Inside the turning magnet cup of a 3.5 kW generator, this part carries the flux through three phases of five coils each and three single coils for low voltage. Measured from the end housing's face, a 39.95 mm spigot stands out 6 mm, with three M6 threads round it on a 54 mm circle, and twelve magnets 38 mm long turn round the same axis from 0 to 38 mm, on an inner diameter of 145.6 mm with a running gap of 0.8 mm, while a rotor hub of 34 mm diameter turns inside. At 3,600 rpm the field alternates at 360 Hz, the coils give up to 340 V and are wound in place by a needle, the housing must hold 13 N m, and 30,000 are needed a year.

A field of 360 Hz would heat solid iron, so the core is a stack of 76 stamped sheets of M400-50A, each 0.5 mm thick. They interlock in the die, which saves welding or riveting.

Eighteen coils ask for eighteen teeth. Against six pole pairs, each 20-degree step is 120 electrical degrees, so every third tooth belongs to the same phase.

- The outside is 144 mm, which leaves the 0.8 mm gap, and the stack is as long as the magnets.
- Shoes 20 mm wide gather the flux into teeth of 10 mm, which leaves the slots to the copper. The 5 mm between two shoes lets the needle in.
- The ring behind the teeth is 18 mm deep. Beside a 6.6 mm bolt hole 11.4 mm remains, still more than a tooth.
- The 40 mm bore centres on the spigot and clears the hub by 3 mm.

Epoxy 0.25 mm thick is fused into the slots in place of paper liners. Bore and pole faces stay bare, to keep the fit and the gap.

CAD program (CadQuery, mm):

```python
"""Stator core. Its slots are insulated with fused epoxy, 0.25 mm thick, for which the coils leave room; its bore and its pole faces stay bare.
The origin is on the axis in the middle of the stack, 19 mm from the end housing's face."""

import math
import cadquery as cq

CLEAR = {3: 3.4, 4: 4.5, 5: 5.5, 6: 6.6, 8: 9}
STATOR_D = 144
STATOR_BORE = 40
STATOR_L = 38
STATOR_PCD = 54
YOKE_D = 76
TEETH = 18
TOOTH_W = 10


def polar(r, degrees):
    return r * math.cos(math.radians(degrees)), r * math.sin(math.radians(degrees))


SHOE_R = STATOR_D / 2 - 4


def stator_star(a, b, bore):
    base = cq.Workplane("XY", origin=(0, 0, a))
    star = base.circle(YOKE_D / 2).extrude(b - a)
    tooth = (
        base.moveTo(YOKE_D / 2 - 2, -TOOTH_W / 2)
        .lineTo(SHOE_R, -TOOTH_W / 2)
        .lineTo(*polar(SHOE_R + 2.5, -8))
        .lineTo(*polar(STATOR_D / 2, -8))
        .threePointArc(polar(STATOR_D / 2, 0), polar(STATOR_D / 2, 8))
        .lineTo(*polar(SHOE_R + 2.5, 8))
        .lineTo(SHOE_R, TOOTH_W / 2)
        .lineTo(YOKE_D / 2 - 2, TOOTH_W / 2)
        .close()
        .extrude(b - a)
    )
    for k in range(TEETH):
        star = star.union(tooth.rotate((0, 0, 0), (0, 0, 1), k * 360 / TEETH))
    return star.cut(base.circle(bore / 2).extrude(b - a))


bolt_holes = (
    cq.Workplane("XY")
    .polarArray(STATOR_PCD / 2, 0, 360, 3)
    .circle(CLEAR[6] / 2)
    .extrude(STATOR_L, both=True)
)

result = stator_star(-STATOR_L / 2, STATOR_L / 2, STATOR_BORE).cut(bolt_holes)
```
